Between two planetary stages, this gear takes the first carrier's torque to the second set of planets. Datum: the carrier's front face; positive forward, away from the motor.
- Carrier: 5 mm thick, with a reamed hole of 6.47 mm on its axis. The gear is fixed there for good and floats with the carrier.
- Planets: three, 18 teeth, module 0.7, 20 degrees, no profile shift, at radius 10.7 mm, from +0.7 to +8.7. The gear is slid in between them.
- Ring gear: 48 teeth; ratio 5:1, so 12 teeth here.
- A washer with an 11 mm hole lies at 0 to +0.5.
- The output shaft's head begins at +9.9 and must not be touched.
- Torque up to 1.3 Nm at 900 rpm or less, in grease.
- Needed: 300 a year.

A torque of 1.3 Nm over three planets is 103 N a tooth, and each tooth here meets three planets in every turn past them. I use 16MnCr5, hobbed and then case-hardened.

The teeth are 8.7 mm long. They cover the planets fully and end 1.2 mm short of the output shaft. A profile shift of 0.3 suits the 10.7 mm centres and keeps twelve teeth free of undercut. The front ends are chamfered 0.7 mm, so that the gear finds its way between the planets.

The spigot is 6.5 mm, ground after hardening and 0.03 mm tight in the carrier. It is smaller than the 7.07 mm tooth roots. The hob can therefore run out over it, and the teeth's ends form the shoulder that stops on the carrier. In torsion the spigot sees 24 MPa.

CAD program (CadQuery, mm):

```python
"""Sun gear. z = 0 is the teeth's front end and z runs toward the motor, so the carrier's front face, the brief's datum, lies at z = SUN_W."""

import math
import cadquery as cq

LEAD_IN = 0.5
SHEET_THIN = 0.5  # the washer on the carrier's front face
FLANGE_BACK = 35
SPIGOT_L = 2
MODULE, PRESSURE_ANGLE, SHIFT, BACKLASH = 0.7, 20, 0.3, 0.03
SUN_TEETH = 12
SUN_TIP_D = MODULE * (SUN_TEETH + 2 + 2 * SHIFT)
TOOTH_DEPTH = 2.25 * MODULE
GEAR_W, GEAR_FLOAT, TOOTH_LEAD = 8, 0.2, 0.7
PIN_COLLAR_L = 1
CARRIER_T = 5
SUN_SPIGOT_D = 6.5
JOURNAL_BACK = FLANGE_BACK + SPIGOT_L
OUTPUT_COLLAR_L = 1.7
OUTPUT_HEAD_Z = JOURNAL_BACK + OUTPUT_COLLAR_L
SECOND_PLANET_Z = OUTPUT_HEAD_Z + CARRIER_T + PIN_COLLAR_L + GEAR_FLOAT
CARRIER_Z = SECOND_PLANET_Z + GEAR_W + GEAR_FLOAT + SHEET_THIN
SUN_W = CARRIER_Z - SECOND_PLANET_Z


def polar(r, angle):
    return r * math.cos(math.radians(angle)), r * math.sin(math.radians(angle))


def flank(teeth, shift, thinning, root_r, tip_r):
    """(radius, angle from the tooth's middle) along an involute flank."""
    pressure = math.radians(PRESSURE_ANGLE)
    pitch_r = MODULE * teeth / 2
    base_r = pitch_r * math.cos(pressure)
    half = (MODULE * (math.pi / 2 + 2 * shift * math.tan(pressure)) - thinning) / (2 * pitch_r) + math.tan(pressure) - pressure
    first, last = (math.sqrt(max(r / base_r, 1) ** 2 - 1) for r in (root_r, tip_r))
    rolls = [first + (last - first) * k / 4 for k in range(5)]
    return [(base_r * math.hypot(1, t), math.degrees(half - t + math.atan(t))) for t in rolls]


def gear(teeth, shift, thinning, root_d, tip_d):
    """A spur gear's outline, with a tooth at angle 0."""
    side, step = flank(teeth, shift, thinning, root_d / 2, tip_d / 2), 360 / teeth
    foot = side[0][1]
    outline = cq.Workplane("XY").moveTo(*polar(root_d / 2, -foot))
    for middle in (k * step for k in range(teeth)):
        rise, fall = ([polar(r, middle + way * a) for r, a in side] for way in (-1, 1))
        outline = (
            outline.lineTo(*rise[0])
            .threePointArc(rise[3], rise[4])
            .threePointArc(polar(tip_d / 2, middle), fall[4])
            .threePointArc(fall[3], fall[0])
            .lineTo(*polar(root_d / 2, middle + foot))
            .threePointArc(polar(root_d / 2, middle + step / 2), polar(root_d / 2, middle + step - foot))
        )
    return outline.close()


def tooth_lead(tip_d, z, way):
    """The corner that comes off the teeth's ends at z, so that they slide into mesh."""
    inner, outer = tip_d / 2 - TOOTH_LEAD, tip_d / 2 + TOOTH_LEAD
    return (
        cq.Workplane("XZ")
        .polyline([(inner, z), (outer, z), (outer, z + 2 * way * TOOTH_LEAD)])
        .close()
        .revolve(360, (0, 0, 0), (0, 1, 0))
    )


spigot = (
    cq.Workplane("XY", origin=(0, 0, SUN_W))
    .circle(SUN_SPIGOT_D / 2)
    .extrude(CARRIER_T)
    .faces(">Z")
    .edges()
    .chamfer(LEAD_IN)
)

result = (
    gear(SUN_TEETH, SHIFT, BACKLASH, SUN_TIP_D - 2 * TOOTH_DEPTH, SUN_TIP_D)
    .extrude(SUN_W)
    .cut(tooth_lead(SUN_TIP_D, 0, 1))
    .union(spigot)
)
```
